Please design the half-clamp that holds a quadcopter's arm at its root. One shape must serve above and below the arm, eight per aircraft, 2,400 a year.

Datum: the arm's axis, x outward from the tube's inner end. The tube is 14 mm outside with a 1 mm wall; a plug inside it, from x = 0 to 16, keeps the bolts from crushing it. Flat frame plates lie 14 mm above and below the axis. Two M3 bolts pass plates, clamp and tube at x = 4 and 12. The body shell is held by two 2.2 mm thread-forming screws that come in parallel to the arm, 7.5 mm to each side and 11 mm above the axis; its bosses end at x = 6.25 and the screws reach past x = 0. Between x = 17 and 22 the shell leaves a 19 mm round opening about the arm.

The motor pulls up with 11 N at x = 147.5. Outdoor use, with constant vibration.

At 2,400 a year a mould pays, and glass-filled nylon keeps its grip under bolt load better than plain plastic. About the middle of the bolts the thrust makes 11 x 139.5 = 1,535 N mm. If the two bolts, 8 mm apart, took it alone, each would see about 190 N, which an M3 bolt carries easily.

The half-shell is 2.25 mm thick and 24.5 mm long, so it supports the tube well past the bolts. At 18.5 mm across it passes the shell's opening. It stops 0.25 mm short of the middle, so a pair closes on the tube before the halves meet.

Only a 7 mm wide boss round the bolts and a 4.6 mm cross web reach the plate; the rest stays thin for even cooling. The web is 21 mm wide because it also takes the shell's screws, in 1.9 mm holes drilled afterwards in a jig, since they lie across the mould's opening. Outer faces along the opening have draft.

CAD program (CadQuery, mm):

```python
"""Arm clamp. Half of an arm's root clamp."""

import cadquery as cq

DRAFT = 1  # on moulded pieces
CLEAR = {1.6: 1.8, 2: 2.2, 2.2: 2.5, 2.5: 2.9, 3: 3.4}  # clearance holes
FILLED_PILOT = 1.9
CLAMP_H = 14  # arm axis to each plate
TUBE_D = 14
TUBE_HOLES = (4, 12)  # from the tube's inner end
SPLIT = 0.5  # gap between clamp halves
CLAMP_WALL, CLAMP_L, CLAMP_BOSS = 2.25, 24.5, 7
CLAMP_WEB, CLAMP_WEB_W = 4.6, 21  # the cross web that seats on the plate
CORNER_SCREW = (7.5, 11)  # beside and above the arm axis

drilled = True

envelope = (
    cq.Workplane("XY")
    .center(CLAMP_L / 2, 0)
    .rect(CLAMP_L, 2 * TUBE_D)
    .extrude(CLAMP_H, taper=DRAFT)
)
web = (
    cq.Workplane("XY", origin=(TUBE_HOLES[0], 0, SPLIT / 2))
    .placeSketch(cq.Sketch().rect(CLAMP_WEB, CLAMP_WEB_W).vertices().fillet(0.8))
    .extrude(CLAMP_H - SPLIT / 2, taper=DRAFT / 2)
)
boss = (
    cq.Workplane("XY", origin=(sum(TUBE_HOLES) / 2, 0, SPLIT / 2))
    .slot2D(TUBE_HOLES[1] - TUBE_HOLES[0] + CLAMP_BOSS, CLAMP_BOSS)
    .extrude(CLAMP_H - SPLIT / 2, taper=DRAFT / 2)
)
bore = cq.Workplane("YZ", origin=(-1, 0, 0)).circle(TUBE_D / 2).extrude(CLAMP_L + 2)
screws = (
    cq.Workplane("XY")
    .pushPoints([(x, 0) for x in TUBE_HOLES])
    .circle(CLEAR[3] / 2)
    .extrude(CLAMP_H + 1)
)

clamp = (
    cq.Workplane("YZ")
    .circle(TUBE_D / 2 + CLAMP_WALL)
    .extrude(CLAMP_L)
    .copyWorkplane(cq.Workplane("XY", origin=(0, 0, SPLIT / 2)))
    .split(keepTop=True)
    .intersect(envelope)
    .union(web)
    .union(boss)
    .cut(bore)
    .cut(screws)
)
if drilled:
    pilots = (
        cq.Workplane("YZ")
        .pushPoints([(s * CORNER_SCREW[0], CORNER_SCREW[1]) for s in (-1, 1)])
        .circle(FILLED_PILOT / 2)
        .extrude(2 * TUBE_HOLES[0])
    )
    clamp = clamp.cut(pilots)

result = clamp
```
